A robot's waist turns on a hollow, grease-filled reducer, and the cables rise through its middle. This part is the fixed lining between cables and grease. Heights are from the floor of its recess in the base.

- Base: recess Ø88, 5 mm deep, with a Ø60 hole below it. The reducer's fixed output face closes the recess at 5 mm.
- Reducer: the fixed output has a Ø72 bore. Higher up, an input gear with a Ø72 bore turns round this part at about 620 rpm.
- A 70 × 85 × 8 lip seal in the turning deck sits from 171 to 179 mm. It runs at up to 18 rpm.
- A cable clamp begins at 195 mm.
- Passage: a cable bundle of Ø42, and single plugs of up to Ø40.
- No grease may reach the cables or leak out below.
- 200 a year.

The seal fixes the outside at Ø70 and the base hole sets the bore at Ø60, which leaves a 5 mm wall. I turn it from C45 hollow bar, since the seal needs a true, smooth track.

A foot of Ø87.9 × 4.85 mm lies in the recess. The reducer traps it with 0.15 mm to spare, so it needs no screws and cannot hold the reducer off its seat.

Above the foot a Ø71.9 collar centres the tube in the fixed bore. It carries a groove for a 3 mm O-ring, which stops grease creeping down. Past 18 mm the collar tapers to Ø70, so the turning gear has 1 mm of clearance all round.

The tube ends at 183 mm, 4 mm above the seal and 12 mm below the clamp. Its top edge is chamfered outside to lead the seal on, and both ends of the bore are chamfered to spare the cables.

The part in build123d (millimetres):

```python
"""Cable tube."""

from math import dist
from types import SimpleNamespace as Sizes
from build123d import *

PILOT_PLAY = 0.08
STACK_PLAY = 0.3
WAIST_RV = Sizes(out=300, body=340, wall=10, flange=400, lip=10, z0=77, z1=107, length=123, pcd=372, holes=16, screw=12, centre=72,
                 bolt=16, bolt_depth=32, clusters=((250, (-24, -12, 0, 12, 24)),), crank_r=105, spur_r=45, spur_z=108, cord=3, ratio=35.61, grams=85000)
TUBE_SEAL = (70, 85, 8)
CORD, GLANDS = 3, {3: Sizes(w=4, depth=2.4), 2: Sizes(w=2.7, depth=1.6)}  # O-ring grooves, by cord: squeezed 20%
TUBE_BORE, TUBE_L, TUBE_FLANGE_D, TUBE_FLANGE_T, TUBE_COLLAR_L, TUBE_RING_Z = 60, 183, 88, 5, 18, 12  # cable tube


def broken(points):
    """An outline in which each corner (a, b, c) is chamfered by c."""
    out = []
    for before, p, after in zip([points[-1], *points], points, [*points[1:], points[0]]):
        for q in (before, after) if len(p) > 2 else (None,):
            f = p[2] / dist(p[:2], q[:2]) if q else 0
            out.append((p[0] + (q[0] - p[0]) * f, p[1] + (q[1] - p[1]) * f) if q else p)
    return out


def outline(points, plane=Plane.XY):
    points = broken(points)
    if sum(a[0] * b[1] - b[0] * a[1] for a, b in zip(points, [*points[1:], points[0]])) < 0:
        points.reverse()
    return plane * Face(Wire.make_polygon(points))


def section(points):
    """Half section of a round piece, as radius and height."""
    return outline(points, Plane.XZ)


def sleeve(bore, outside, z0, z1, edge=0):
    return [(r / 2, z, edge) if edge and r else (r / 2, z) for r, z in ((bore, z0), (outside, z0), (outside, z1), (bore, z1))]


def ring_groove(d, z, cord=CORD):
    """For an O-ring on a pilot that enters the bore d."""
    return sleeve(d - 2 * GLANDS[cord].depth, d + 2, z - GLANDS[cord].w / 2, z + GLANDS[cord].w / 2)


TUBE_FOOT_R, TUBE_COLLAR_R, TUBE_FOOT_T = (TUBE_FLANGE_D - PILOT_PLAY) / 2, (WAIST_RV.centre - PILOT_PLAY) / 2, TUBE_FLANGE_T - STACK_PLAY / 2
CABLE_TUBE = [(TUBE_BORE / 2, 0, 2), (TUBE_FOOT_R, 0, 0.5), (TUBE_FOOT_R, TUBE_FOOT_T), (TUBE_COLLAR_R, TUBE_FOOT_T), (TUBE_COLLAR_R, TUBE_COLLAR_L),
              (TUBE_SEAL[0] / 2, TUBE_COLLAR_L + 2), (TUBE_SEAL[0] / 2, TUBE_L, 1.5), (TUBE_BORE / 2, TUBE_L, 2)]
TUBE_GROOVE = ring_groove(WAIST_RV.centre, TUBE_RING_Z)
points = CABLE_TUBE
grooves = [TUBE_GROOVE]

with BuildPart() as part:
    revolve(section(points), Axis.Z)
    for groove in grooves:
        revolve(section(groove), Axis.Z, mode=Mode.SUBTRACT)

result = part.part
```
